Bare metal sits behind a soil sensor's circuit board on our rover, and thin 3.3 V leads pass between the two. Keep those leads and any loose strand from touching the metal.

The metal is a flat leg, 27 mm wide, 33 mm long and 1.52 mm thick. Measure along it from the end of its bend, and sideways from its middle. Two hexagonal posts, 4 mm across flats, stand on the leg at 10 mm along and 6.2 mm to each side. They must keep seating on metal. The leads go through a 4.8 mm hole at 23.5 mm along, 5 mm to the right as seen from the circuit board with the bend at the top. Its rubber grommet has a 1.8 mm groove.

There is no load. Expect dust, sun and 40 °C. We build five rovers a year.

A layer of insulation is all this needs, so it is a patch of adhesive PET film, laser-cut flat.

The grommet sets the thickness. Its groove takes 1.8 mm and the leg uses 1.52 mm, which leaves 0.28 mm. Film of 0.25 mm fits, and the grommet's lip then holds the patch down round the lead hole, where the wires would otherwise lift it. That hole is 4.8 mm, the same as in the metal.

The patch is 27 mm long and 26 mm wide. It starts 2 mm past the bend, so it lies flat, and stops 0.5 mm short of each side edge, so it does not overhang and peel. The posts stand in 5.2 mm holes. Their corners measure 4.6 mm across, so they clear the film and seat on the metal.

The model, in OpenSCAD:

```openscad
/*
Insulating patch.

x runs along the leg from the end of its bend, y = 0 is the leg's middle.
The upper face, z = 0.25, carries the adhesive and sticks to the metal; z = 0 faces the circuit board.
To cut the film with its adhesive down, mirror the outline about y = 0.
*/

$fn = 96;

LEFT = -1;
RIGHT = 1;
SIDES = [LEFT, RIGHT];
FILM_T = 0.25;
SHEET_R = 2;
BRACKET_W = 27;
POST_AF = 4;
POST_ALONG = 10;
POST_PITCH = 12.4;
LEAD_HOLE = [23.5, -5];
LEAD_HOLE_D = 4.8;
PATCH_FROM = 2;
PATCH_TO = 27;

module patch_outline() {
    difference() {
        translate([PATCH_FROM, -(BRACKET_W - 1) / 2])
            offset(r = 1) offset(delta = -1)
                square([PATCH_TO - PATCH_FROM + SHEET_R, BRACKET_W - 1]);
        for (s = SIDES)
            translate([POST_ALONG, s * POST_PITCH / 2])
                circle(r = POST_AF / 2 + 0.6);
        translate(LEAD_HOLE)
            circle(d = LEAD_HOLE_D);
    }
}

linear_extrude(height = FILM_T)
    patch_outline();
```
